At the left wingtip we want an upturned end that closes the wing panel and reduces the drag of its tip vortex.

Take the panel's end face and leading edge as the datum. The panel there has a chord of 268 mm and is 14% thick, about 36 mm, measured inside its two 1 mm skins. The skins are open at the end. Inside them a 12 mm nose tube stops 10 mm short of the end face, so nothing may reach further in than that. The outer faces must run on smoothly from the panel's.

In a 3 g turn at 48 m/s, expect about 60 N sideways, acting some 100 mm from the joint. It lives outdoors. Quantity: 50 a year.

The shape curves in two directions, is hollow and is needed 50 times a year, so I print it in PA12 powder; a mould would need a core.

From the panel's full chord it bends upward on a 50 mm radius through 72°. A straight blade 170 mm long follows and tapers to an 88 mm chord. Its leading edge sweeps back 183 mm while the trailing edge stays nearly straight. The tip ends about 196 mm above the wing.

A spigot 10 mm long enters the panel, using all the depth before the nose tube, with 0.15 mm for glue under each skin. Its wall is nearly 4 mm, because the 6 N m from the side load passes here.

The blade's wall is 2 mm on its flanks and 1.5 mm at the swept leading edge, round a hollow that stops 25 mm short of the tip. The last quarter of the chord is solid. The hollow opens through the spigot, so loose powder comes out and no hole is needed outside.

The part in CadQuery (millimetres):

```python
"""Winglet left: x points outboard from the panel's end face, y aft, z up; the panel's leading edge lies at y = 8, z = 0."""

from math import cos, radians, sin, tan
import cadquery as cq

BOND = 0.15  # glue line under a skin
SKIN = 1
WING_FOIL = ([(0.024, 55), (0.1, 32), (0.34, 14), (0.76, 0)], 9.5), ([(0.024, 50), (0.045, 20), (0.12, 5), (0.6, 0)], 2.5)  # 14% thick, 4% camber
TIP_LE, TIP_CHORD = 8, 268
WINGLET_BEND, WINGLET_CANT, WINGLET_L, WINGLET_LE, WINGLET_CHORD, SPIGOT_L = 50, 72, 170, 191, 88, 10


def polar(r, angle):
    return cq.Vector(r * cos(radians(angle)), r * sin(radians(angle)))


def foil_side(foil, side, le, chord, out=0.0, end=1.0):
    chain, slope = foil[side < 0]
    at, angle, edges = cq.Vector(le, 0), 90, []
    for r, to in [*chain, (None, -slope)]:
        r = r * chord if r else ((le + chord - at.x) * tan(radians(slope)) - at.y) / (1 / cos(radians(slope)) - 1)
        centre = at - polar(r, angle + 90)
        points = [centre + polar(r + out, a + 90) for a in (angle, (angle + to) / 2, to)]
        edges.append(cq.Edge.makeThreePointArc(*(cq.Vector(p.x, side * p.y) for p in points)))
        at, angle = centre + polar(r, to + 90), to
    tail = (1 - end) * chord * tan(radians(slope)) + out / cos(radians(slope))
    return [*edges, cq.Edge.makeLine(edges[-1].endPoint(), cq.Vector(le + end * chord, side * tail))]


def foil_wire(foil, le, chord, out=0.0, end=1.0):
    """Both sides of the aerofoil, closed by a line at the trailing edge."""
    upper, lower = (foil_side(foil, side, le, chord, out, end) for side in (1, -1))
    return cq.Wire.assembleEdges([*upper, *lower, cq.Edge.makeLine(upper[-1].endPoint(), lower[-1].endPoint())])


def station(x):
    return cq.Location(cq.Plane.named("YZ", origin=(x, 0, 0)))


SPIGOT_END, SPIGOT_WALL, ROOM_END, ROOM_OUT = 0.85, 4, 0.8, -1  # a spigot and the room inside it stop short of the trailing edge


def winglet_sections(out, end, short=0):
    """Round the bend and up the blade; the trailing edge runs straight aft of the sweep."""
    bend = WINGLET_BEND * radians(WINGLET_CANT)
    rows = [(WINGLET_CANT * k / 6, 0, (k / 6) ** 2 * bend / 2) for k in range(7)] + [(WINGLET_CANT, WINGLET_L - short, bend / 2 + WINGLET_L - short)]
    wires = []
    for cant, run, swept in rows:
        f = swept / (bend / 2 + WINGLET_L)
        turn = cq.Location((0, 0, WINGLET_BEND), (0, 1, 0), -cant)
        at = turn * cq.Location((0, 0, -WINGLET_BEND)) * station(run)
        wire = foil_wire(WING_FOIL, TIP_LE + f * (WINGLET_LE - TIP_LE), TIP_CHORD + f * (WINGLET_CHORD - TIP_CHORD), out, end)
        wires.append(wire.moved(at))
    return wires


def tip_profile(out, end):
    """The wing tip's aerofoil, ready to extrude from the panel's end face."""
    wire = foil_wire(WING_FOIL, TIP_LE, TIP_CHORD, out, end).moved(station(0))
    return cq.Workplane("YZ").newObject([wire]).toPending()


def make_winglet():
    outer, inner = winglet_sections(SKIN, 1), winglet_sections(ROOM_OUT, ROOM_END - 0.05, 25)
    return (
        cq.Workplane(obj=cq.Solid.makeLoft(outer[:-1]))
        .union(cq.Workplane(obj=cq.Solid.makeLoft(outer[-2:], True)))
        .union(tip_profile(-BOND, SPIGOT_END).extrude(-SPIGOT_L))
        .cut(cq.Workplane(obj=cq.Solid.makeLoft(inner[1:], True)))
        .cut(tip_profile(-SPIGOT_WALL, ROOM_END - 0.1).extrude(SPIGOT_L + 3, both=True))
    )


result = make_winglet()
```
